Five identical reduction gears turn freely on 1.5 mm steel pins in a toy's wheel drives and tray lift, so 250,000 are needed a year. Each is driven by an 8-tooth pinion on 9 mm centres and drives a wheel of 28 teeth on 9 mm or 32 teeth on 10 mm centres, all module 0.5, 20°, with the small gears shifted outward and the large ones inward by 0.35 module. Along the pin from the gear's first end face, the driving teeth cover 0.25 to 2.75 mm and the driven wheels lie between 2.55 and 5.2 mm. The worst torque is 34 mN m with a motor stalled; the gears are greased, and their end faces rub on the case or on a neighbour.

The centres fix both toothings: 28 teeth to be driven, 8 to drive. The large one is 1.8 mm wide and ends at 2 mm, 0.55 mm short of the nearest driven wheel. The small one runs on to 5.3 mm and so covers the driven wheel's whole face.

Acetal runs on the steel pin without a bush. The bore has only 0.08 mm of play, because any looseness there moves the teeth apart, and small teeth have little overlap to lose.

A collar 3.6 mm across and 0.2 mm high takes the rubbing at the first face of three of the five gears, at a small radius where friction costs little torque. The pin gate would leave a stub on that very face, so it lies 0.6 mm deep in a pocket that takes a quarter of the collar. Both toothings are in one half of the mould, which keeps them in line.

The other two are the second gears of the wheel drives. The case's rib beside them begins 2 mm from the pin's axis, outside the collar's radius of 1.8 mm, so there the large gear's side can rub, as far out as 7.3 mm. Spur teeth do not push along the pin, so grease is enough for that.

The part in build123d (millimetres):

```python
"""Compound gear."""

import math
from build123d import *

GATE_SINK, GATE_ROOM = 0.6, 0.9  # pockets that keep a pin gate's stub under the faces that run
COMPOUND_GATE_R = 1.4
MODULE, PRESSURE_ANGLE, SHIFT, TOOTH_THINNING = 0.5, 20, 0.35, 0.04
PINION_TEETH = 8
WHEEL_TEETH = 28
PINION_TIP_R = 2.6
COMPOUND_WHEEL_W = 2
COMPOUND_L = 5.3
PIN_D = 1.5
GEAR_RUN = 0.08
Z = Vector(0, 0, 1)
SIDES = (-1, 1)
CUT, KEEP = Mode.SUBTRACT, Mode.INTERSECT
ON_BASE = (Align.CENTER, Align.CENTER, Align.MIN)


def rod(at, way, d, length, mode=Mode.ADD):
    with Locations(Plane(at, z_dir=way)):
        Cylinder(d / 2, length, align=ON_BASE, mode=mode)


def cone(at, way, d0, d1, length, mode=Mode.ADD):
    with Locations(Plane(at, z_dir=way)):
        Cone(d0 / 2, d1 / 2, length, align=ON_BASE, mode=mode)


def teeth(count, z):
    """The section of an involute spur gear, with a tooth on +x. Pinions are shifted out and wheels in by the same amount."""
    alpha, shift = math.radians(PRESSURE_ANGLE), SHIFT if count == PINION_TEETH else -SHIFT
    pitch = MODULE * count / 2
    base, root = pitch * math.cos(alpha), pitch - MODULE * (1.25 - shift)
    tip, start = PINION_TIP_R if count == PINION_TEETH else pitch + MODULE * (1 + shift), max(base, root)
    half = (MODULE * (math.pi / 2 + 2 * shift * math.tan(alpha)) - TOOTH_THINNING) / (2 * pitch) + math.tan(alpha) - alpha

    def flank(r, tooth, side):
        roll = math.acos(min(base / r, 1))
        a = 2 * math.pi * tooth / count + side * (half - math.tan(roll) + roll)
        return Vector(r * math.cos(a), r * math.sin(a), z)

    edges = []
    for k in range(count):
        for side in SIDES:
            edges.append(Edge.make_three_point_arc(*(flank(r, k, side) for r in (start, 0.55 * start + 0.45 * tip, tip))))
            if root < base:
                edges.append(Edge.make_line(flank(root, k, side), flank(base, k, side)))
        edges += [Edge.make_line(flank(tip, k, -1), flank(tip, k, 1)), Edge.make_line(flank(root, k, 1), flank(root, k + 1, -1))]
    return Face(Wire(edges))


def bore(d, z0, z1, lead_in=0.2):
    rod((0, 0, z0), Z, d, z1 - z0, CUT)
    for z, way in ((z0, Z), (z1, -Z)):
        cone((0, 0, z), way, d + 2 * lead_in, d, lead_in, CUT)


def gate_pocket(r, z, way):
    """Sinks a quarter of the thrust face at z; the pin gate lies on the pocket's floor, at r on +x."""
    with BuildSketch(Plane.XY.offset(z)) as pocket:
        Circle(r + GATE_ROOM)
        Rectangle(2 * r, 2 * r, rotation=-45, align=Align.MIN, mode=KEEP)
    extrude(pocket.sketch, GATE_SINK, dir=way, mode=CUT)


with BuildPart() as part:
    extrude(teeth(WHEEL_TEETH, 0.2), COMPOUND_WHEEL_W - 0.2, dir=Z)
    extrude(teeth(PINION_TEETH, COMPOUND_WHEEL_W), COMPOUND_L - COMPOUND_WHEEL_W, dir=Z)
    rod((0, 0, 0), Z, 3.6, 0.2)
    bore(PIN_D + GEAR_RUN, 0, COMPOUND_L, 0.15)
    gate_pocket(COMPOUND_GATE_R, 0, Z)

result = part.part
```
